The outer half of a toy robot's armoured shin joins a free ankle to a rigid knee. Measure from the ankle axis at the leg's middle plane: x outward, y back, z up.
- Ankle: swings +-8 degrees on a 3 mm steel pin, between foot bosses whose faces stand at x +-13.3.
- Thigh at the knee: outer face at x 17, with a 7.1 mm hole at y 6, z 94. Its hollow tongue, 26 mm wide from y -9 to 25, hangs down to z 66. The knee must not turn.
- Round knee cap, 17 mm across, with a 4 mm peg 7 mm long; its seat is at x 22.9 on the knee axis.
- Inner half: sockets 5.4 mm across, with floors at x 0 (y 33.2, z 86.6) and x 6 (y -1, z 28).
- A link with a cross-shaped section, 8 mm along x and 7.6 mm along y, passes inside at y 16, x 0, beside two motor wires.
- Load: 60 N fore and aft at the ankle, shared with the inner half.
- Needed: 60,000 a year, in armour styling.

The knee has to take 60 x 94 = 5,640 N mm, and a round pivot can't resist that. So this half holds the thigh in two places.

- A sleeve 6.9 mm across enters the thigh's hole.
- A deck 1.3 mm thick, 25 mm below the knee, fits round the tongue with 0.1 mm of play a side. It takes 5640/25.3 = 223 N, half of it in this piece.
- The sleeve then carries (223 - 60)/2 = 82 N about 5.3 mm from its root: 15 MPa with its 4.1 mm bore. That bore also takes the cap's peg.

The rest is an ABS shell with 1.8 mm walls, moulded in a two-plate tool that opens outward. Ridge and panel lines are drawn that way, so they need no slides. The badge isn't clear yet: its disc starts at x 26, where its front edge overhangs the slanting side by 1.1 mm, an undercut. It must start at x 24, within the wall, before the tool is cut; the model below still has the overhang. The front has no rivet head: facing forward and 0.2 mm proud, one would be an undercut that catches in the mould. The inner half has such a head 10 mm from the parting plane; its designer is asked to leave it off too, so that the two fronts match. At the ankle a 6.4 mm boss carries the pin in a 3.16 mm hole. Two cored posts end in the inner half's sockets and take its screws, so no screw shows outside.

The model, in CadQuery:

```python
"""Left shin outer. Here z is measured from the ground: the ankle axis, the brief's datum, lies at z 44."""

import math
import cadquery as cq

WALL, THIN_WALL, RIB = 1.8, 1.5, 1.3
DRAFT, RIB_DRAFT, PIN_DRAFT = 1.0, 0.6, 0.55
SEAT = 0.1
CEMENT = 0.04
SCREW = dict(pilot=2.08, post=5.2)
PEG = 4  # cemented pegs
KNEE = (6, 138)
ANKLE = (0, 44)


def both(half):
    """A whole outline from the half of it that lies on the plus side."""
    return [*half, *((-u, v) for u, v in reversed(half))]


SHIN = dict(front=both([(23, 57), (32, 72), (31, 104), (24, 129)]), side=[(-10, 60), (-10, 129), (29, 129), (34, 112), (34, 64), (14, 57), (-1, 57)],
            plan=both([(19, -11), (33, 4), (33, 22), (21, 35)]))
GREAVE, GREAVE_HALF = [(4, 58), (-6, 59), (-21, 63.5, 3), (-21, 71, 3), (-17, 76), (-17, 83), (-12, 98, 40), (-15, 112), (-17.5, 120), (-17.5, 126, 3), (-11, 129.5), (4, 129.5)], 20
SHIN_BARS = [dict(half=23, side=[(-4, 110), (-20, 112), (-22, 118.5), (-4, 121)]), dict(half=24.5, side=[(-2, 73), (-23, 74.5), (-23, 81), (-2, 83)])]
SHIN_COLLAR = dict(half=21.5, side=[(12, 119), (33, 122), (42, 131), (42, 135), (30, 139), (12, 139)])
EAR_R, EAR_HALF = 14, 24
CALF, CALF_R, CALF_HALF = (26, 87), 27.5, 38
CALF_PAD = [(36, 66), (48, 66.5, 3), (54.5, 77, 2), (36, 80)]
ANKLE_TONGUE, TONGUE_HALF = [(-8, 66), (-8, 36, 7.9), (8, 36, 7.9), (8, 49), (25, 49), (25, 66)], 13  # its skirt hides link and wires
THIGH_HALF = 17
KNEE_TONGUE_END = 110  # inside the shin
KNEE_TONGUE, KNEE_HALF = [(-9, KNEE_TONGUE_END), (-9, 122), (-14, 131), (-14, 150), (26, 150), (25, 122), (25, KNEE_TONGUE_END)], 13
PIN = 3
PIN_BOSS = 6.4
SHIN_SCREWS = [(0, 33.2, 130.6), (6, -1, 72)]
PILOT_DEPTHS = [19.2, 19.371]  # 0.5 short of the wall
KNEE_CAP, KNEE_CAP_SEAT, KNEE_SLEEVE = 17, 22.9, 7
KNEE_DECK_Y, KNEE_DECK_Z = (-25, 40), KNEE_TONGUE_END + 2  # a deck across the shin holds the thigh's tongue, so that the knee can't turn on its sleeves


def tan(degrees):
    return math.tan(math.radians(degrees))


def inset(corners, by):
    """An outline moved inward; by is one distance, or one for each side."""
    points = [complex(*c[:2]) for c in corners]
    count = len(points)
    by = by if isinstance(by, list) else [by] * count
    turn = 1 if sum((points[k - 1].conjugate() * points[k]).imag for k in range(count)) > 0 else -1
    moved = []
    for k, (point, corner) in enumerate(zip(points, corners)):
        a, b = (d / abs(d) for d in (point - points[k - 1], points[(k + 1) % count] - point))
        bend = (a.conjugate() * b).imag
        shift = (b * by[k - 1] - a * by[k]) * turn / bend if abs(bend) > 1e-9 else a * 1j * turn * by[k]
        radius = max(corner[2] - by[k] * turn * math.copysign(1, bend), 0.3) if len(corner) > 2 and corner[2] else 0
        moved.append(((point + shift).real, (point + shift).imag, radius))
    return moved


def outline(corners, x):
    """A closed wire through corners (y, z, radius), square to the X axis at x."""
    points, edges, ends = [complex(*c[:2]) for c in corners], [], []
    at = lambda p: cq.Vector(x, p.real, p.imag)
    for k, (point, corner) in enumerate(zip(points, corners)):
        a, b = (d / abs(d) for d in (points[k - 1] - point, points[(k + 1) % len(points)] - point))
        radius, half = corner[2] if len(corner) > 2 else 0, math.acos(max(-1, (a.conjugate() * b).real)) / 2
        reach = radius / math.tan(half)
        ends.append((point + a * reach, point + (a + b) / abs(a + b) * radius * (1 / math.sin(half) - 1) if radius else None, point + b * reach))
    for k, (start, middle, end) in enumerate(ends):
        edges.append(cq.Edge.makeLine(at(ends[k - 1][2]), at(start)))
        if middle is not None:
            edges.append(cq.Edge.makeThreePointArc(at(start), at(middle), at(end)))
    return cq.Wire.assembleEdges(edges)


def prism(corners, start, end, draft):
    """An outline drawn out from start to end along X, narrowing toward end by the draft."""
    return cq.Solid.makeLoft([outline(inset(corners, by), x) for by, x in ((0, start), (tan(draft) * abs(end - start), end))], True)


def box(u0, u1, v0, v1, radius=0):
    return [(u0, v0, radius), (u1, v0, radius), (u1, v1, radius), (u0, v1, radius)]


def block(side, half, grow=0):
    """A faceted block with a convex side outline, reaching half its width to both sides of the parting plane.
    Its faces lean in from the parting plane by the draft; grow moves every face outward."""
    rims = [[cq.Vector(x, y, z) for y, z, _ in inset(side, abs(x) * tan(DRAFT) - grow)] for x in (-half - grow, 0, half + grow)]
    loops = [rims[0], rims[-1]]
    for low, high in zip(rims, rims[1:]):
        loops += [[low[k - 1], low[k], high[k], high[k - 1]] for k in range(len(side))]
    faces = [cq.Face.makeFromWires(cq.Wire.makePolygon(loop, close=True)) for loop in loops]
    return cq.Solid.makeSolid(cq.Shell.makeShell(faces))


def cushion(corners, half, edge, grow=0):
    """An outline drawn out to both sides of the parting plane with draft, its edges chamfered."""
    edge = max(edge + 0.6 * grow, 0.3)
    end = half + grow
    levels = [(-end, edge), (edge - end, 0), (0, 0), (end - edge, 0), (end, edge)]
    return cq.Solid.makeLoft([outline(inset(corners, abs(x) * tan(DRAFT) + more - grow), x) for x, more in levels], True)


def turned(profile, at, grow=0):
    """A profile of (radius, height) revolved about the line along X through at."""
    corners = inset([(0, profile[0][1]), *profile, (0, profile[-1][1])], [-grow] * (len(profile) + 1) + [0])
    s, c = math.sin(math.radians(37)), math.cos(math.radians(37))
    plane = cq.Plane(origin=at, xDir=(0, -s, c), normal=(0, c, s))
    return cq.Workplane(plane).polyline([(max(r, 0), h) for r, h, _ in corners]).close().revolve(360, (0, 0, 0), (0, 1, 0))


def rod(diameter, at, start, end, draft=0):
    """A round pin from start to end along X through at, narrowing toward end by the draft."""
    return turned([(diameter / 2, start), (diameter / 2 - tan(draft) * abs(end - start), end)], at)


def pilot(at, depth):
    """The hole for a thread-forming screw, with its lead-in."""
    r = SCREW["pilot"] / 2
    return turned([(r + 0.6, -0.3), (r, 0.3), (r - tan(PIN_DRAFT) * depth, depth)], at)


def shin_skin(grow=0):
    # the side outline, trimmed by the slopes of the front and plan outlines
    slopes = [-grow, -grow, -grow, -5] * 2
    front = cq.Workplane("XZ").polyline([c[:2] for c in inset(SHIN["front"], slopes)]).close().extrude(100, both=True)
    plan = cq.Workplane("XY").polyline([c[:2] for c in inset(SHIN["plan"], slopes)]).close().extrude(200)
    shin = cq.Workplane(obj=block(SHIN["side"], 40, grow)).intersect(front).intersect(plan)

    calf = (
        cq.Workplane("XY")
        .ellipseArc(CALF_HALF + grow, CALF_R + grow, 0, 180, startAtCurrent=False)
        .close()
        .revolve(360, (0, 0, 0), (1, 0, 0))
        .rotate((0, 0, 0), (1, 0, 0), 170)
        .translate((0, *CALF))
    )
    ear = turned([(EAR_R - 2.5, -EAR_HALF), (EAR_R - 0.4, 2 - EAR_HALF), (EAR_R, 0), (EAR_R - 0.4, EAR_HALF - 2), (EAR_R - 2.5, EAR_HALF)], (0, *KNEE), grow)
    return cq.Workplane(obj=shin.val().fuse(
        cushion(GREAVE, GREAVE_HALF, 1, grow),
        calf.val(),
        ear.val(),
        cushion(CALF_PAD, 16, 1.5, grow),
        cushion(ANKLE_TONGUE, TONGUE_HALF, 1, grow),
        *(block(**part, grow=grow) for part in (*SHIN_BARS, SHIN_COLLAR)),
    ))


knee, ankle = (0, *KNEE), (0, *ANKLE)

# raised trim
shin = shin_skin()
shin = shin.union(turned([(9.6, 26), (9.2, 32.2), (8.4, 32.8)], (0, 5, 84)))  # badge
shin = shin.union(prism(box(15, 19.5, 73, 98, 2), 29.6, 36.6, 4))  # ridge
for dy, dz in ((5, 0), (-5, 0), (0, 5), (0, -5)):
    shin = shin.union(rod(1.6, (0, 5 + dy, 84 + dz), 32, 33.2))  # along the pull; on the front they would be undercuts

# sunk lines
lines = cq.Workplane("YZ").pushPoints([(-15.75, 92), (-15.75, 102)]).rect(8.5, 1.2).extrude(90)
slanted = (
    cq.Workplane("YZ", origin=(0, 6, 64.75))
    .transformed(rotate=(0, 0, math.degrees(math.atan2(8.5, 10))))
    .rect(math.hypot(10, 8.5), 1.6)
    .extrude(90)
)
shin = shin.cut(lines.union(slanted).cut(shin_skin(-0.4)))

# the room inside, less the ribs and bosses that stand on the wall
room = (
    shin_skin(-WALL)
    .cut(rod(PIN_BOSS, ankle, 6, 70, -RIB_DRAFT))
    .cut(rod(KNEE_CAP + 3, knee, KNEE_CAP_SEAT - THIN_WALL, 70, -RIB_DRAFT))
    .cut(prism(box(*KNEE_DECK_Y, KNEE_DECK_Z, KNEE_DECK_Z + RIB), 0, 70, -RIB_DRAFT))
)
shin = shin.cut(room)

# only the outer half remains
shin = shin.cut(cq.Workplane("YZ").rect(400, 400).extrude(-200))

# ways for the thigh, its tongue and the wires
shin = (
    shin.cut(cushion(KNEE_TONGUE, KNEE_HALF, 1, SEAT))
    .cut(block(box(-16, 28.8, 130, 160), THIGH_HALF + 0.3))
    .cut(block(box(9, 22.8, 47, 53), 9))
    .cut(block(box(-1.8, 14.5, 125, 130), 21.2))
)

# posts, cored down to the wall
post_room = shin_skin(-WALL / 2)
for spot in SHIN_SCREWS:
    shin = shin.union(rod(SCREW["post"], spot, 0, 70, -RIB_DRAFT).intersect(post_room))
for spot, depth in zip(SHIN_SCREWS, PILOT_DEPTHS):
    shin = shin.cut(pilot(spot, depth))

shin = shin.union(rod(KNEE_SLEEVE - 0.06, knee, THIGH_HALF - 3, KNEE_CAP_SEAT - 0.5, -PIN_DRAFT))  # the sleeve that pins the thigh
shin = (
    shin.cut(rod(KNEE_CAP + 0.4, knee, KNEE_CAP_SEAT, 30))
    .cut(rod(PEG + 2 * CEMENT, knee, KNEE_CAP_SEAT, KNEE_CAP_SEAT - 9.5, PIN_DRAFT))
    .cut(rod(PIN + 0.16, ankle, TONGUE_HALF, 0, -PIN_DRAFT))
)

result = shin
```
